- One of two long walls of a small drain box, 400 a year. The same piece should serve left and right.
- Datum: the floor's upper face, and the middle of the box's length.
- Floor, front and rear are polypropylene sheets. The wall is let 2 mm into each of them and welded watertight.
- Front and rear have their inner faces 64 mm each way from the middle.
- A lid rests on the walls 100 mm above the floor.
- The walls' inner faces are 98 mm apart. Screw heads on the floor begin 10.7 mm outside each of them.
- A debris screen, 3 mm thick and 102.4 mm wide, stands across the box at its middle. It must lift out by hand and let no broken pieces of wafer past its edges.
- Contents: deionized water, some hydrogen peroxide, nitrogen under slight suction.

Welding decides the material: polypropylene, like the sheets round it. At 100 mm depth the water presses with only 1 kPa, so 6 mm sheet is ample, and it stays 4.7 mm clear of the screw heads.

The piece is 132 mm long and 102 mm high. That is the inner length and height plus the 2 mm that enters each neighbour, so the joints locate themselves for the welder.

An upright groove in the inner face guides the screen. It is 3.5 mm wide for the 3 mm screen and 2.5 mm deep. Between both grooves' floors lie 103 mm, so the screen has 0.3 mm each side: it slides by hand, and broken pieces can't pass round it. Behind the groove 3.5 mm of wall remain.

The groove runs the full height at the exact middle, so turning the piece round makes the other side. It is routed in one set-up, inside up.

CAD program (FreeCAD, mm):

```python
"""Box side. The screen slides in its groove.
It is drawn lying, inside up: y = 0 is the floor's upper face, x = 0 the middle of the box's length, z = 0 the inner face."""

import FreeCAD as App
import Part
from FreeCAD import Vector

THIN = 6
BOX = (110, 140, 100)
BOX_HOUSED = 2
SCREEN_T = 3
SCREEN_GROOVE = 2.5
SCREEN_PLAY = 0.5
BOX_IN = (BOX[0] / 2 - THIN, BOX[1] / 2 - THIN)  # its inner faces, from its middle

side = Part.makeBox(
    2 * (BOX_IN[1] + BOX_HOUSED), BOX[2] + BOX_HOUSED, THIN,
    Vector(-(BOX_IN[1] + BOX_HOUSED), -BOX_HOUSED, -THIN),
)
groove = Part.makeBox(
    SCREEN_T + SCREEN_PLAY, 3 * BOX[2], SCREEN_GROOVE,
    Vector(-(SCREEN_T + SCREEN_PLAY) / 2, -3 * BOX[2] / 2, -SCREEN_GROOVE),
)

result = side.cut(groove)
Part.show(result)
```
